- Holds the removable nozzle block of a microplate dispenser at the end of its lift arm. The user lifts the block out upward, without tools; it must return to the same place and only one way round.
- Origin: middle of the block in plan, at the level where its end fingers hook. x runs along the nozzle row, z up.
- Nozzle block: 82.6 x 11.8 mm. Grooves 1.8 deep in its +y face, 3.1 wide at x 0 and 3.3 wide at x ±17.5. A shoulder rests at z 15 and reaches out to y −8.5. The fingers hook under z 0, out to x ±42.
- Arm: 3 mm steel, face at y 11.5, from z −1.5 to 19.5 and from x −34 toward +x, with 3.2 mm holes at x ±26, z 9.
- Load: up to 100 N upward at the middle, if driven onto an obstacle.
- Cover at x 57; keep above z −6.
- Drips, 70% ethanol. 300 a year.

A block that is lifted out by hand and must return to the same spot needs a close, rigid frame: milled 6061-T6, anodised black against drips and ethanol.

- **Bay:** 83 x 12 mm, which leaves 0.2 mm at each end and 0.1 mm at each side. Two holes in the arm-side wall take press-in ball plungers, which push the block against the opposite wall.
- **One way round:** three ribs, 3 mm wide and 1.8 mm proud, stand on the arm side only. A reversed block meets them with its plain face. The middle rib fixes the block lengthwise. The reliefs at its root are 2 mm, which leaves 1.8 - 2 / √2 = 0.39 mm of each flank to do so with; 2.5 mm reliefs would leave 0.03 mm, a sharp edge that deburring takes off. The ribs' edges are broken by 0.1 mm at most, to keep that strip.
- **Walls:** the 15 mm wall carries the shoulder. The arm-side wall is 5.5 mm thick for the M3 threads and 20 mm high. Under 100 N its top bears on the arm 10.5 mm above the screws: 100 x 11.5 / 10.5 = 110 N, or 55 N a screw.
- **Corners:** drilled reliefs, 2.5 mm at the ends of the bay and 2 mm beside the ribs, let the square-edged block seat where a cutter would leave a radius. The 2 mm ones reach 2 / √2 = 1.41 mm along each wall, so the corners there are finished with a 2.5 mm cutter, which leaves a radius of 1.25 mm.

The part in FreeCAD (millimetres):

```python
"""Cradle."""

import math
import FreeCAD as App
import Part
from FreeCAD import Vector

UP = Vector(0, 0, 1)
LEFT = Vector(0, 1, 0)
press = 0.02
arm_t = 3
cradle_half = 45.5
cradle_y = (-9, 11.5)
cradle_h = (15, 20)
bay = (83, 12)
ribs, rib_w, rib_h, relief_d = (-17.5, 0, 17.5), 3, 1.8, 2.5
rib_relief_d = 2  # beside the ribs, to leave them some flank; break their edges 0.1 at most
plungers = [(x, cradle_y[1], cradle_h[0] / 2) for x in (-32, 32)]
plunger_d = 4
thumb_screws = [(x, cradle_y[1] + arm_t, 9) for x in (-26, 26)]

reliefs = [(x + s * d / math.sqrt(8), y * (bay[1] / 2 - d / math.sqrt(8)), d) for x, s, y, d in
           [(-s * bay[0] / 2, s, y, relief_d) for s in (-1, 1) for y in (-1, 1)]
           + [(x + s * rib_w / 2, s, 1, rib_relief_d) for x in ribs for s in (-1, 1)]]


def block(x, y, z):
    """A box between two limits on each axis."""
    return Part.makeBox(x[1] - x[0], y[1] - y[0], z[1] - z[0], Vector(x[0], y[0], z[0]))


def both(half):
    return -half, half


def holes(points, d, deep, out=UP):
    """Holes that go in against the out direction from each point."""
    return [Part.makeCylinder(d / 2, deep, Vector(*p) - out * deep, out) for p in points]


cradle = block(both(cradle_half), cradle_y, (0, cradle_h[0]))
cradle = cradle.fuse(block(both(cradle_half), (bay[1] / 2, cradle_y[1]), (0, cradle_h[1])))
cradle = cradle.cut(block(both(bay[0] / 2), both(bay[1] / 2), (0, cradle_h[1])))
cradle = cradle.multiFuse([
    block((x - rib_w / 2, x + rib_w / 2), (bay[1] / 2 - rib_h, bay[1] / 2), (0, cradle_h[0])) for x in ribs
]).removeSplitter()

# each relief is turned so that its seam lies in the open bay
for x, y, d in reliefs:
    relief = holes([(x, y, cradle_h[1])], d, cradle_h[1])[0]
    relief.rotate(Vector(x, y, 0), UP, -90 if y > 0 else 90)
    cradle = cradle.cut(relief)

for hole in holes(thumb_screws, 3, 10, LEFT) + holes(plungers, plunger_d - press, 10, LEFT):
    cradle = cradle.cut(hole)

result = cradle.removeSplitter()
Part.show(result)
```
